A servo motor must show its ratings for as long as it is in service.

- Place: the top of the painted housing, a cylindrical surface of 140 mm radius whose axis runs along the motor. Cooling grooves leave a band 38 mm wide; the label must not bridge them.
- Printed area: at least 23 mm across the motor and 28 mm along it.
- The housing may not pass the width of its flange, so the label may stand no more than 0.3 mm above the surface.
- Surface at up to 90 °C, with oil mist and wiping.
- 10,000 a year.

Polyester film stands oil and 90 °C, where paper or vinyl would lift or shrink. It is bought with its adhesive and cut on a steel-rule die, which is cheap for a plain outline.

The label is 26 across the motor and 31 along it. That leaves a margin of 1.5 mm round the print, and 6 mm on each side before the grooves begin. Corners are rounded by 0.8, because a sharp corner is the first to peel when the housing is wiped.

At 0.2 thick the film stays within the height allowed and bends easily to the surface. Over 26 mm the 140 mm radius drops only 26² / (8 × 140) = 0.6 mm, so the adhesive holds it down without heat.

CAD program (CadQuery, mm):

```python
"""Rating label. It lies on the frame's crown."""

import cadquery as cq

CROWN_R = 140
LABEL_T, LABEL_R = 0.2, 0.8
RATING_LABEL = (26, 31)

outline = cq.Workplane("XY").box(*RATING_LABEL, 4).edges("|Z").fillet(LABEL_R)

label = (
    cq.Workplane("XZ", origin=(0, RATING_LABEL[1], -CROWN_R))
    .circle(CROWN_R + LABEL_T)
    .circle(CROWN_R)
    .extrude(2 * RATING_LABEL[1])
    .intersect(outline)
)

result = label
```
